- Lower cover of the hinge pod between a drone's fuselage and its folding wing.
- Datum: middle of the hinge axis, with y along it, x outward and z up.
- Pod outline: 51 mm radius at the middle, 50.2 mm at y ±76. Rings that turn with the wing begin at y ±76.5.
- The wing's root swings round the pod, from level to 84 degrees down, 1.5 mm outside that outline.
- Fixed hinge arms end in round eyes of 44 mm radius, centred at y ±67.5. Each has an M3 thread at its lowest point.
- The arms leave toward the fuselage with their undersides at z 28 and a fillet below that.
- An upper cover closes the pod above z 0 on the outer side.
- Propeller wash and rain. It must come off with a hand tool.
- 40 a year.

The wing passes 1.5 mm away, so nothing may stand proud of this cover. That rules out surface-mounted screw heads and calls for an accurate curve. PA12 printed from powder gives both without a mould.

The shell follows the pod's outline with a 2 mm wall and ends at y ±76, half a millimetre short of the turning rings. On the outer side it stops 0.2 mm below the upper cover. Toward the fuselage it rises to z 19, which leaves 9 mm under the arms for their fillets.

The wall lies about 4 mm outside the arms' eyes, and a screw would pull it in. Two 11 mm bosses therefore fill the gap and rest on the eyes. In each, a 6 mm counterbore leaves 3 mm of plastic under the head of an M3 screw and sinks the head below the surface. Both screws are reached from underneath, with the wing level or taken off.

The model, in build123d:

```python
"""Root belly."""

import functools
import math
from build123d import *

SPLAY = 6
FOLD = 90 - SPLAY
ROOT_LINE = ((0, 51), (150, 48), (262, 19), (286, 0))  # station, radius
ROOT_WALL = 2
BARREL_Y = 76
SHOULDER_Z = (28, 60)
ARM_Y = 67.5
ARM_R = 44
CLEARANCE = {3: 3.4, 4: 4.5, 5: 5.5, 6: 6.6}


def slab(x, y, z):
    """A box between pairs of coordinates."""
    return Solid.make_box(x[1] - x[0], y[1] - y[0], z[1] - z[0], Plane((x[0], y[0], z[0])))


def spindle(line, wall=0):
    """A body about the y axis, so far under its skin, from tangent arcs that run out from its thickest station."""
    points = [(r - wall, y) if r else (0, y - math.copysign(1.5 * wall, y)) for y, r in line]
    middle = len(points) // 2
    with BuildPart() as body:
        with BuildSketch():
            with BuildLine():
                waist = ThreePointArc(*points[middle - 1:middle + 2])
                for ends, heading in ((points[middle + 1:], waist % 1), (points[middle - 1::-1], -(waist % 0))):
                    for start, end in zip(ends, ends[1:]):
                        heading = TangentArc(start, end, tangent=heading) % 1
                Line(points[0], points[-1])
            make_face()
        revolve(axis=Axis.Y)
    return body.part


@functools.cache
def root_body(inset=0):
    return spindle([(-y, r) for y, r in ROOT_LINE[:0:-1]] + list(ROOT_LINE), inset).rotate(Axis.Y, -FOLD / 2 - 90)


def root_shell(start, end):
    with BuildPart() as shell:
        add(root_body())
        add(root_body(ROOT_WALL), mode=Mode.SUBTRACT)
        add(slab((-60, 60), (start, end), (-60, 60)), mode=Mode.INTERSECT)
    return shell.part


def barrel_top():
    """The share of the barrel that belongs to the upper cover."""
    with BuildPart() as share:
        with BuildSketch(Plane.XZ):
            with BuildLine():
                Polyline((0, 0), (70, 0), (70, 70), (-70, 70), (-70, SHOULDER_Z[0]), (-35, SHOULDER_Z[0]), close=True)
            make_face()
        extrude(amount=BARREL_Y + 1, both=True)
    return share.part


BELLY_SEAT = ARM_R + 3

barrel, share = root_shell(-BARREL_Y, BARREL_Y), barrel_top()
bosses = [Solid.make_cylinder(5.5, 10, Plane((0, y, -ARM_R - 10))).intersect(root_body(ROOT_WALL / 2)).solid() for y in (-ARM_Y, ARM_Y)]
with BuildPart() as belly:
    add(barrel)
    add(share.moved(Pos(0, 0, -0.2)), mode=Mode.SUBTRACT)
    add(slab((-60, 0), (-BARREL_Y, BARREL_Y), (SHOULDER_Z[0] - 9, 60)), mode=Mode.SUBTRACT)
    add(bosses)
    with Locations(*[Pos(0, y, -BELLY_SEAT - 10) * Rot(180, 0, 0) for y in (-ARM_Y, ARM_Y)]):
        CounterBoreHole(CLEARANCE[3] / 2, 3, 10, 20)

result = belly.part
```
